This body holds the drive of a robot's shoulder joint and carries the next link on its side. Heights are from the open output face, on the joint's axis.

- Reducer: 142 mm diameter, seated at 47.5; twelve M5 on a 132 circle enter from the output face and reach 56.5.
- Joint seal: a 125 x 142 x 5 lip seal, pressed into the same bore, flush with the output face.
- Motor stator: 85 diameter, bonded, from 54 to 90; windings 5.5 longer at each end.
- Brake and boards: flat at 99.5 with four M3 on a 101 circle, two M3 for heat bridges at radius 48.5, and a sunk 86 x 3 disc.
- Cover: four M4 posts on a 131 circle at 99.5; its joint leans 22° and crosses the axis at 136.
- Next link: side face 84 from the axis, centred at 77.2; 100 pilot, twelve M5 on a 116 circle, 5 mm dowel.
- A 4.5 mm cable bundle with its plugs runs from boards to side face.
- Peak torque 353 N m; splashes; 2,000 a year.

The drive, the boards and a side branch share one body with a cable way inside, so I cast it in A356 in sand, on a core, and machine only the seats. The reducer and stator bores are held to H7.

A 10 mm web behind the reducer gives its M5 screws 9 mm of thread. At peak torque each screw carries 353 / (12 × 0.066) = 446 N. The wall round the reducer is 3 mm at the mouth and 4.4 at the shoulder.

A 4.5 mm sleeve holds the stator. Between it and the barrel a 23 mm ring-shaped way takes the cable to the side port. Ribs 9 mm wide cross it to carry posts and heat bridges.

The side port blends into the barrel, and its wall is 11 mm thick for the link's threads. The rim follows the cover's slant, so on its low side it stands only about 10 mm above the flat and leaves the brake and encoders within reach.

The part in CadQuery (millimetres):

```python
"""Large housing. z = 0 lies 20 below the open output face, so heights here are 20 more than the brief's."""

from math import atan2, cos, degrees, radians, sin, sqrt, tan
import cadquery as cq

PITCH = {3: 0.5, 4: 0.7, 5: 0.8}
LEAD_IN = 0.4
CAP_DRAFT = 2
RIM_SLANT = 22
RIM_LIP = 2.6  # on the housing, inside the cover's edge
PILOT_H = 2.5
BREAK_THROUGH = 0.8  # of the tap drills, past the cored back of a housing's port wall
DISC_T = 3.04
LEAD_SLOT = 8
DISC_ROOM = 4  # from the winding to the ledge

# the arm's kit
stator, overhang, sleeve = 42.5, 5.5, 47
post, post_angles = 50.5, (45, 135, 225, 315)
bridge_angles, bridge_on_sleeve, bridge_screw = (247.5, 292.5), 2, 3.5

# the large module
rim, barrel, waist, top = 74, 76, 122, 206
port_z, port_y, blend = 97.2, 84, 38
ring_t, seam, rim_z = 9.5, 20, 156
cap_wall, cap_screw, cap_circle, cap_angles = 2.5, 4, 65.5, (45, 135, 225, 315)
wall, web = 6, 10
port_bore, port_circle, screw, count, short = 50, 58, 5, 12, 12
dowel_d, dowel_l, dowel_angle = 5, 20, 7
gear_r, gear_wall, gear_circle, gear_start = 71, 4, 66, 0
race_w, hat_t, adapter_t, spline_t, stack = 24, 3.5, 6, 14, 36
GEAR_SCREWS = 12

seat = seam + spline_t + race_w + hat_t + adapter_t  # the housing's shoulder for the reducer
floor = seat + web
stack_top = seat + 1 + overhang + stack
ledge = stack_top + overhang + DISC_ROOM
under_head = ring_t - screw - 0.25
dowel_out = (dowel_l - ring_t) / 2
room = barrel - wall
port_wall = web + 1
port_drill = port_wall + BREAK_THROUGH
port_thread = short - under_head + 2 * PITCH[screw]


def polar(r, angle):
    return r * cos(radians(angle)), r * sin(radians(angle))


def spaced(count, start=0):
    return [start + 360 * k / count for k in range(count)]


def circle_of(r, angles):
    """Places on a bolt circle."""
    return [polar(r, a) for a in angles]


def turned(*points):
    """A solid turned about z from its half section, in (radius, z)."""
    return cq.Workplane("XZ").polyline(points).close().revolve(360, (0, 0, 0), (0, 1, 0))


def bores(plane, places, d, depth):
    return cq.Workplane(plane).pushPoints(places).circle(d / 2).extrude(-depth)


def girth(z):
    """The module's outer radius: it swells from the seam to the waist, and is drafted from there to the cap."""
    if z >= waist:
        return barrel - (z - waist) * tan(radians(CAP_DRAFT))
    return barrel - (barrel - rim) * ((waist - z) / (waist - seam)) ** 2


def ring_wire(points):
    return cq.Wire.assembleEdges([cq.Edge.makeSpline(list(points), periodic=True, parameters=list(range(41)))])


def neck():
    """The side port: a loft from its round face through saddle-shaped rings that run out into the barrel."""
    ribs = []
    for angle in spaced(40, 90):
        x, rise = polar(rim, angle)
        z = port_z + rise
        corner_y = sqrt(girth(z) ** 2 - x * x)
        free = port_z - rim - seam - 0.3 if rise < 0 else rim_z + rim * tan(radians(RIM_SLANT)) - port_z - rim - 1
        run = free + (blend - free) * cos(radians(angle)) ** 2
        rib = []
        for t in (0, 0.2, 0.4, 0.6, 0.8, 1):
            on_z = z + t * t * run * sin(radians(angle)) * (1 - 0.35 * cos(radians(angle)) ** 2)
            on_angle = degrees(atan2(corner_y, x) - t * t * run * cos(radians(angle)) * 0.6 / barrel)
            on_x, on_y = polar(girth(on_z) - 0.5 * t * t, on_angle)
            rib.append(cq.Vector(on_x, on_y + (port_y - corner_y) * (1 - t) ** 2, on_z))
        ribs.append(rib)
    rings = [ring_wire(ring) for ring in zip(*ribs)]
    root = ring_wire([cq.Vector(rib[0].x / 4, -barrel / 2, port_z + (rib[0].z - port_z) / 4) for rib in ribs])
    lofts = [cq.Solid.makeLoft(rings), cq.Solid.makeLoft([rings[-1], root], True)]
    sides = [f for loft in lofts for f in loft.Faces() if f.geomType() != "PLANE"]
    shell = cq.Shell.makeShell([cq.Face.makeFromWires(rings[0]), *sides, cq.Face.makeFromWires(root)])
    return cq.Workplane(obj=cq.Solid.makeSolid(shell).fix())


slanted = cq.Plane(
    origin=(0, 0, rim_z), xDir=(1, 0, 0), normal=(0, -sin(radians(RIM_SLANT)), cos(radians(RIM_SLANT)))
)
# The side port's face, z outward
port = cq.Plane(origin=(0, port_y, port_z), xDir=(-1, 0, 0), normal=(0, 1, 0))
ledge_plane = cq.Plane(origin=(0, 0, ledge), xDir=(1, 0, 0), normal=(0, 0, 1))

# skin
middle = (seam + waist) / 2
housing = (
    cq.Workplane("XZ")
    .moveTo(0, seam)
    .lineTo(rim, seam)
    .threePointArc((girth(middle), middle), (barrel, waist))
    .lineTo(girth(top), top)
    .lineTo(0, top)
    .close()
    .revolve(360, (0, 0, 0), (0, 1, 0))
    .rotate((0, 0, 0), (0, 0, 1), -90)
    .union(neck())
    .cut(cq.Workplane(slanted).rect(400, 400).extrude(200))
)

# The lip on the slanted rim; it leans with the slant, and clears the cover's edge by 0.3
r = girth(rim_z) - cap_wall - 0.3
lean = RIM_LIP * sin(radians(RIM_SLANT)) / 2
stretch = 1 / cos(radians(RIM_SLANT))
lip = (
    cq.Workplane(slanted)
    .center(0, (lean - r * tan(radians(RIM_SLANT)) * tan(radians(CAP_DRAFT))) * stretch)
    .ellipse(r, (r - lean) * stretch)
    .extrude(RIM_LIP)
)
# it ends before the wall gets too thin for it
lip = lip.cut(cq.Workplane(slanted).center(0, barrel / 3 + r / 2).rect(3 * r, r).extrude(RIM_LIP))
housing = housing.union(lip)

# The core: gear bore, motor sleeve, the ring-shaped cable way round it, and the port
gear_case = gear_r + gear_wall
core = (
    turned((0, floor), (room, floor), (room, top), (0, top))
    .rotate((0, 0, 0), (0, 0, 1), -90)
    .union(cq.Workplane(port).circle(port_bore - 1.5).extrude(-port_y))
    .union(cq.Workplane(port).workplane(offset=-port_wall).circle(rim - wall).extrude(port_wall - port_y))
    .cut(turned((0, 0), (gear_case, 0), (gear_case, floor), (sleeve, floor), (sleeve, ledge), (0, ledge)))
)
for a in post_angles + bridge_angles:  # ribs, which carry the posts and the heat bridges
    core = core.cut(
        cq.Workplane("XY")
        .box(barrel, wall + 3, ledge - floor, centered=(False, True, False))
        .translate((0, 0, floor))
        .rotate((0, 0, 0), (0, 0, 1), a)
    )
core = core.union(
    turned(
        (0, seam - 5), (gear_r, seam - 5), (gear_r, seat), (stator, seat),
        (stator, stack_top), (stator - 1.5, stack_top), (stator - 1.5, ledge + 5), (0, ledge + 5),
    )
)
core = core.union(  # way out for the motor's leads
    cq.Workplane("XY")
    .box(LEAD_SLOT, 12, ledge + 3 - stack_top, centered=(True, True, False))
    .translate((0, -sleeve + 4, stack_top + 1))
)
housing = housing.cut(core)

for r, z in ((gear_r, seam), (stator, seat)):  # lead-ins
    housing = housing.cut(turned((r - 1, z), (r + LEAD_IN, z), (r - 1, z + 1 + LEAD_IN)))
housing = housing.cut(bores(ledge_plane, [(0, 0)], 2 * stator + 1.4, DISC_T))  # recess of the brake disc
housing = housing.cut(
    cq.Workplane("XY", origin=(0, 0, seat))
    .pushPoints(circle_of(gear_circle, spaced(GEAR_SCREWS, gear_start)))
    .circle(screw / 2)
    .extrude(web)
)

# Threads for the standoffs, the heat bridges and the cap: (places, size, depth)
post_holes = [
    (circle_of(post, post_angles), 3, 6),
    (circle_of(sleeve - bridge_on_sleeve + bridge_screw, bridge_angles), 3, 7),
    (circle_of(cap_circle, cap_angles), cap_screw, 8),
]
for places, d, depth in post_holes:  # at their major diameter, with the tap drill two pitches deeper
    housing = housing.cut(bores(ledge_plane, places, d, depth))
    housing = housing.cut(bores(ledge_plane, places, d - PITCH[d], depth + 2 * PITCH[d]))

# Pilot bore, screw circle and dowel hole of the face that takes the next link
port_screws = circle_of(port_circle, spaced(count, 180 / count))
housing = (
    housing.cut(bores(port, [(0, 0)], 2 * port_bore, PILOT_H + 0.5))
    .cut(bores(port, port_screws, screw, port_thread))
    .cut(bores(port, port_screws, screw - PITCH[screw], port_drill))
    .cut(bores(port, circle_of(port_circle, [dowel_angle]), dowel_d + 0.1, dowel_out + 0.7))
)

result = housing
```
